This part closes the underside of a small sump pump's casing, lets water in on the shaft's axis and helps lead it to an outlet 54 mm to one side; it must keep out ice from 15 mm up, hold 0.09 bar, and open for descaling with no loose pieces, 50,000 a year. Heights are from the lower end of the pump body's lip, which rests on this part: the lip is 9 mm high and follows two circles joined by tangents, of radius 42.5 mm about a point 2 mm beside the shaft and 16.5 mm about the outlet, its inner face 4.2 mm and its outer face 2.9 mm inside that outline, with a crest 2.25 mm inside it at 5.3 to 5.8 mm. A 54 mm impeller turns clockwise, seen from above, from 1 mm up, and the sump's floor lies 22 mm below.

Water at 0.09 bar pushes on about 5,600 mm² inside the lip, so the cover must hold 50 N without screws. I mould it in ABS, which is springy enough for a snap joint. Five catches, each about 10 mm wide, reach 0.55 mm past the lip's crest, and their sloping undersides draw the lip on to the floor. A window under each catch lets the tool form it and lies outside the lip, so it does not leak. Inside the lip a 3 mm high ridge, 0.12 mm tight, does the sealing.

The 24 mm inlet carries a 1.6 mm bar that leaves two gaps of about 11 mm, too narrow for 15 mm ice. A channel 7 mm deep runs part of the way round the impeller and ends under the outlet, which gives the collected water more room. Walls are about 2 mm, and three notches in the rim take a blade for opening.

The model, in CadQuery:

```python
"""Cover. Heights here are from the channel's underside, 9 mm below the lower end of the pump body's lip."""

from math import acos, atan2, cos, degrees, hypot, radians, sin, tan
import cadquery as cq

CASING_R, CASING_X, NOSE_R, NOSE_Y = 42.5, 2, 16.5, -54  # off the shaft's axis, so that the room widens toward the outlet
DRAFT = 1
COVER_H, COVER_WALL, FLOOR_Z, COVER_EDGE = 17.7, 2, 7, 2.5
TROUGH_R, TROUGH_W, TROUGH_START, TROUGH_END = 30, 16, 105, (2, -50)
INLET_D, INLET_H, GUARD_T = 24, 5, 1.6  # a bar across the inlet keeps ice cubes out
NOTCH_W, NOTCH_H = 6, 1
NOTCHES = [(CASING_X + CASING_R, 0), (CASING_X - CASING_R, 0), (0, NOSE_Y - NOSE_R)]  # for a blade that prises the cover off
SNAPS = [*NOTCHES[:2], (0, CASING_R), (21, -48), (-20, -48)]
LIP_H = 9
LIP_IN = 4.2
CREST = 2.25
CATCH_TIP = 2.8
CREST_Z, RAMP_ANGLE, CATCH_W, CATCH_PRELOAD = -3.2, 50, 10, 0.2  # five sprung ramps draw the lip on to the floor against 50 N of water, and let go one by one under a blade
SEAL_H, SEAL_T, SEAL_GRIP = 3, 1.4, 0.12  # a ridge on the cover's floor, tight inside the lip all round
BODY_AT = FLOOR_Z + COVER_WALL + LIP_H  # the lip seats on the cover's floor, and the seam stays a little open


def slope(height, angle=DRAFT):
    return height * tan(radians(angle))


def polar(r, angle):
    return r * cos(radians(angle)), r * sin(radians(angle))


def turned(*corners):
    """Revolves a section of corners (r, z) about an upright axis."""
    return cq.Workplane("XZ").polyline(corners).close().revolve(360, (0, 0, 0), (0, 1, 0))


def pear(inset, z):
    """The casing's outline at height z."""
    length = hypot(CASING_X, NOSE_Y)
    big, small, angle = CASING_R - inset, NOSE_R - inset, degrees(acos((CASING_R - NOSE_R) / length)) - 90
    (bx, by), (sx, sy) = polar(big, angle), polar(small, angle)
    return (
        cq.Workplane(cq.Plane((0, NOSE_Y, z), (-NOSE_Y, -CASING_X, 0), (0, 0, 1)))
        .moveTo(bx, length + by)
        .threePointArc((0, length + big), (-bx, length + by))
        .lineTo(-sx, sy)
        .threePointArc((0, -small), (sx, sy))
        .close()
    )


def pear_block(*rows):
    """A solid through outlines (inset, z), from the bottom up."""
    block = cq.Workplane()
    for (a, low), (b, high) in zip(rows, rows[1:]):
        block = block.union(pear(a, low).extrude(high - low, taper=degrees(atan2(b - a, high - low))))
    return block


def pear_pan(inset, bottom, top, edge):
    """A drafted block of the casing's outline, widest at top, with a round lower edge."""
    pan = pear_block((inset + slope(top - bottom), bottom), (inset, top))
    return pan.faces("<Z").edges().fillet(edge)


def trough(inset):
    """The collecting channel in the cover's floor, which ends under the outlet."""
    leave = degrees(atan2(TROUGH_END[1], TROUGH_END[0]) + acos(TROUGH_R / hypot(*TROUGH_END)))
    middle = (TROUGH_START + leave) / 2
    depth = FLOOR_Z + COVER_WALL - inset
    half = TROUGH_W / 2 - inset - slope(depth, 3)  # at the bottom
    outer, inner = TROUGH_R + half, TROUGH_R - half
    (sx, sy), (ex, ey) = polar(TROUGH_R, TROUGH_START), TROUGH_END
    (bx, by), (fx, fy), (nx, ny) = polar(half, TROUGH_START + 90), polar(half, leave - 90), polar(half, leave)
    return (
        cq.Workplane(origin=(0, 0, inset))
        .moveTo(*polar(outer, leave))
        .threePointArc(polar(outer, middle), polar(outer, TROUGH_START))
        .threePointArc((sx + bx, sy + by), polar(inner, TROUGH_START))
        .threePointArc(polar(inner, middle), polar(inner, leave))
        .lineTo(ex - nx, ey - ny)
        .threePointArc((ex + fx, ey + fy), (ex + nx, ey + ny))
        .close()
        .extrude(depth, taper=-3)
        .faces("<Z")
        .edges()
        .fillet(3 - inset)
    )


def at_snaps(width, *rows):
    """Short lengths of a band round the cover, between outlines (outer inset, inner inset, z)."""
    band = pear_block(*[(outer, z) for outer, _, z in rows]).cut(pear_block(*[(inner, z) for _, inner, z in rows]))
    return band.intersect(cq.Workplane().pushPoints(SNAPS).rect(width, width).extrude(COVER_H, taper=DRAFT))


def ramp(inset):
    """Height of the snap's ramp from the seam, at this inset."""
    return CREST_Z + slope(inset - CREST, 90 - RAMP_ANGLE)


def catch_z(inset):
    """Height of a catch's underside: lower than the ramp that it presses on."""
    return BODY_AT + ramp(inset) - CATCH_PRELOAD


def catch_windows():
    """A window under each catch lets the mould form it; it lies outside the lip's seat and the sealing ridge."""
    return at_snaps(CATCH_W + 1, (CATCH_TIP - 1.3, CATCH_TIP + 0.15, FLOOR_Z - 1), (CATCH_TIP - 1.2, CATCH_TIP + 0.05, catch_z(CATCH_TIP)))


cover = (
    pear_pan(0, FLOOR_Z, COVER_H, COVER_EDGE)
    .union(trough(0))
    .cut(pear_pan(COVER_WALL, FLOOR_Z + COVER_WALL, COVER_H, 0.5))
    .cut(trough(COVER_WALL))
)
r, low = INLET_D / 2, FLOOR_Z - INLET_H
cover = (
    cover
    .union(turned((0, low), (r + 1.8, low), (r + 2, FLOOR_Z), (0, FLOOR_Z)))
    .cut(turned((0, low), (r, low), (r + 0.2, FLOOR_Z + COVER_WALL), (0, FLOOR_Z + COVER_WALL)))
    .union(cq.Workplane(origin=(0, 0, low)).rect(INLET_D + 1, GUARD_T).extrude(INLET_H, taper=DRAFT))
)
# The sealing ridge leans with the lip's inner face, and has a lead-in
floor, flank = FLOOR_Z + COVER_WALL, LIP_IN - SEAL_GRIP
ridge = pear_block((flank, floor), (flank + slope(SEAL_H - 1), floor + SEAL_H - 1), (flank + 0.5, floor + SEAL_H)).cut(
    pear_block((flank + SEAL_T, floor), (flank + SEAL_T - slope(SEAL_H), floor + SEAL_H))
)
cover = cover.union(ridge)
# Five catches snap over the crest of the body's lip, high up where the wall can give
root, tip = 1.4, catch_z(CATCH_TIP)
cover = (
    cover
    .cut(catch_windows())
    .union(at_snaps(CATCH_W, (1, root, catch_z(root)), (1, CATCH_TIP, tip), (1, CATCH_TIP - 0.02, tip + 0.5), (1, COVER_WALL - 0.1, COVER_H)))
    .cut(cq.Workplane(origin=(0, 0, COVER_H)).pushPoints(NOTCHES).box(NOTCH_W, NOTCH_W, 2 * NOTCH_H))
)

result = cover
```
